In a toy robot this piece carries a 5 mm up-and-down stroke from the hips to the shoulders, through the middle of a waist that turns endlessly. Heights are from the driving eccentric's axis: its yoke has a sideways T-slot, 4.5 mm wide from 7.5 to 9.5 mm with a 2.7 mm neck up to 11.2 mm; at mid-stroke a 4.7 mm hole guides from 17 to 18.8 mm, and a tube from 21.6 to 51 mm with a bore of 5.85 mm at its top; and at 81 mm a 4 mm cross pin, 9.6 mm off the vertical axis, must follow the stroke whichever way the torso faces, between cheeks 31 mm apart. A gearbox lid stands 2.5 mm beside the axis up to 13 mm, and from 47.8 to 64 mm parts of the torso go round the axis 5.2 mm off. Forced arms load the pin with 54 N up or down, the joint is greased, and 100,000 are needed a year.

Because the torso may face anywhere, the top is a round spool: its 28 mm flanges hold the pin at any angle, in a groove with 0.1 mm of play each side on the parting, and up to 0.2 mm where the draft opens it.

The pin pulls 9.3 to 9.6 mm off the axis, so the rod bends as well as pushes: 54 N × 9.3 mm = 500 N mm. In the spool's 5 mm neck that is 41 MPa. Acetal would survive there, but it would lean more and let the spool tilt. Glass-filled nylon is about twice as stiff. The neck runs into the flanges with a 1.5 mm radius, where a sharp corner would crack.

The stem is 4.4 mm thick in the lower hole and 5.6 mm in the upper part of the tube. Above it, where nothing supports it, crossed ribs 9 mm wide stiffen it. A 5.6 mm head on a 3.6 mm neck slides into the yoke. The eccentric pushes up to 2.5 mm beside the axis, and only the rod keeps the yoke upright, so the neck bends under 54 N × 2.5 mm = 135 N mm. A 2.6 mm neck, which would fit the yoke's 2.7 mm slot, would see 78 MPa, or 88 MPa with the direct load, at sharp corners, and damp glass-filled nylon breaks at about 100 MPa. At 3.6 mm the bending is 29 MPa, or 35 MPa with the direct load, and the corners have 0.3 mm radii. The 5.6 mm head still passes through the tube; it needn't pass the lower hole, whose two halves close round the stem.

Two neighbours have to make room for this. The yoke's designer is asked to widen the T-slot to 5.7 mm and its neck to 3.7 mm, with 0.3 mm chamfers under the lips to clear the radius, and to make the block round the slot 1.2 mm wider, so that its walls stay as thick. The gearbox lid's designer is asked for a recess beside the head, 0.6 mm deep and 5 mm wide, from 4.5 mm above the eccentric's axis to the lid's top edge. The mould parts along the stem.

CAD program (build123d, mm):

```python
"""Push rod. A round stem through the waist, and a greased spool that rocks the shoulders whichever way the torso faces.
It is glass-filled, so that it stays upright under the cross pin's load.
Y is up, from the eccentric's axis; CRANK_Z, SHOULDER_Z and GUIDE_TOP are heights above the floor."""

import math
from build123d import *

DRAFT = 0.7
LEAN = 2.5
CRANK_Z = 198
SHOULDER_Z = 279


def outline(points, z=0, inset=0):
    """A closed outline through corners (x, y) or (x, y, radius), moved inward by inset."""
    if sum(a[0] * b[1] - b[0] * a[1] for a, b in zip(points, [*points[1:], points[0]])) < 0:
        points = points[::-1]
    spots, corners = [Vector(p[0], p[1], z) for p in points], []
    for k, spot in enumerate(spots):
        a, b = (spot - spots[k - 1]).normalized(), (spots[(k + 1) % len(spots)] - spot).normalized()
        spot += Vector(-a.Y - b.Y, a.X + b.X) * (inset / (1 + a.dot(b)))
        turn = math.atan2(a.cross(b).Z, a.dot(b))
        r = max(points[k][2] - inset * math.copysign(1, turn), 0.2) if points[k][2:] and points[k][2] else 0
        run, bulge = r * math.tan(abs(turn) / 2), r / math.cos(turn / 2) - r
        corners.append([spot - a * run, spot + (b - a).normalized() * bulge, spot + b * run] if r else [spot])
    edges = []
    for this, following in zip(corners, [*corners[1:], corners[0]]):
        edges += [Edge.make_three_point_arc(*this)] if this[1:] else []
        edges.append(Edge.make_line(this[-1], following[0]))
    return Wire(edges)


def rect(x0, x1, y0, y1, r=0):
    return [(x0, y0, r), (x1, y0, r), (x1, y1, r), (x0, y1, r)]


def pad(points, tip, root, draft=DRAFT, inset=0):
    """A drafted prism that has the outline's size at its tip and grows toward its root."""
    grown = abs(root - tip) * math.tan(math.radians(draft))
    return Solid.make_loft([outline(points, tip, inset), outline(points, root, inset - grown)], ruled=True)


def turned(profile, axis, at=0, side=1, lean=LEAN):
    """A body of revolution through (place, radius) about a line in the parting along "X" (at that Y) or "Y"; its square faces get draft."""
    points = [list(p) for p in [(profile[0][0], 0), *profile, (profile[-1][0], 0)]]
    for p, q, step in [(p, q, q[1] - p[1]) for p, q in zip(points, points[1:]) if p[0] == q[0]]:
        (q if step > 0 else p)[0] += step * math.tan(math.radians(lean))
    place = (lambda a, r: (a, at, -side * r)) if axis == "X" else (lambda a, r: (at, a, -side * r))
    return Solid.revolve(Face(Wire.make_polygon([place(*p) for p in points])), 360, Axis(place(0, 0), (1, 0, 0) if axis == "X" else (0, 1, 0)))


def put(*shapes):
    add(list(shapes), clean=False)


def cut(*shapes):
    add(list(shapes), mode=Mode.SUBTRACT, clean=False)


ARM_THROW = 2.5
YOKE_R = 7.5
YOKE_LIP = 9.5
YOKE_TOP = 11.2
ROD_D = 5.6
ROD_FOOT_D = 4.4
ROD_HEAD_D = 5.6  # in the yoke's slot; it passes through the tube
ROD_NECK_D = 3.6
ROD_NECK_BLEND = 0.3  # the yoke's lips need chamfers to clear it
SPOOL_D = 28
SPOOL_NECK_D = 5
LEVER_PIN_D = 4
SPOOL_BLEND = 1.5  # where the spool's neck meets its flanges
GUIDE_TOP = 249

top, free, gap = SHOULDER_Z - CRANK_Z, GUIDE_TOP - CRANK_Z + ARM_THROW + 0.6, LEVER_PIN_D / 2 + 0.1
r, head, neck, rim = ROD_FOOT_D / 2, ROD_HEAD_D / 2, ROD_NECK_D / 2, SPOOL_D / 2
flare = [(SPOOL_NECK_D / 2, gap - 0.4, SPOOL_BLEND), (SPOOL_NECK_D / 2 + 3, gap + 0.6), (0, gap + 0.6)]
barrel = Solid.revolve(Face(outline([(x, top + s * y, *blend) for s in (1, -1) for x, y, *blend in flare[::s]])), 360, Axis.Y)
with BuildPart() as push_rod:
    put(turned([(YOKE_R + 0.04, head - 0.4), (YOKE_R + 0.4, head), (YOKE_LIP - 0.04, head), (YOKE_LIP - 0.04, neck), (YOKE_TOP + 0.2, neck), (YOKE_TOP + 0.8, r),
        (23, r), (28, ROD_D / 2), (free + 1, ROD_D / 2), (free + 3, 2), (top - gap - 2.5, 2), (top - gap - 1.5, rim), (top + gap + 1.5, rim), (top + gap + 2.5, 2)], "Y", lean=0.6))
    fillet([e for e in push_rod.edges().filter_by(GeomType.CIRCLE) if abs(e.radius - neck) < 0.01], ROD_NECK_BLEND)  # both ends of the foot's neck
    for side in (1, -1):  # the free length is ribbed; the groove is narrowest on the parting
        put(pad(rect(-4.5, 4.5, free, top - gap - 1.5), side * 0.9, 0, 0), pad(rect(-0.8, 0.8, free, top - gap - 1.5), side * 4.5, 0, 2))
        cut(pad(rect(-SPOOL_D, SPOOL_D, top - gap, top + gap), 0, side * SPOOL_D, 0.55).cut(barrel))

result = push_rod.part
```
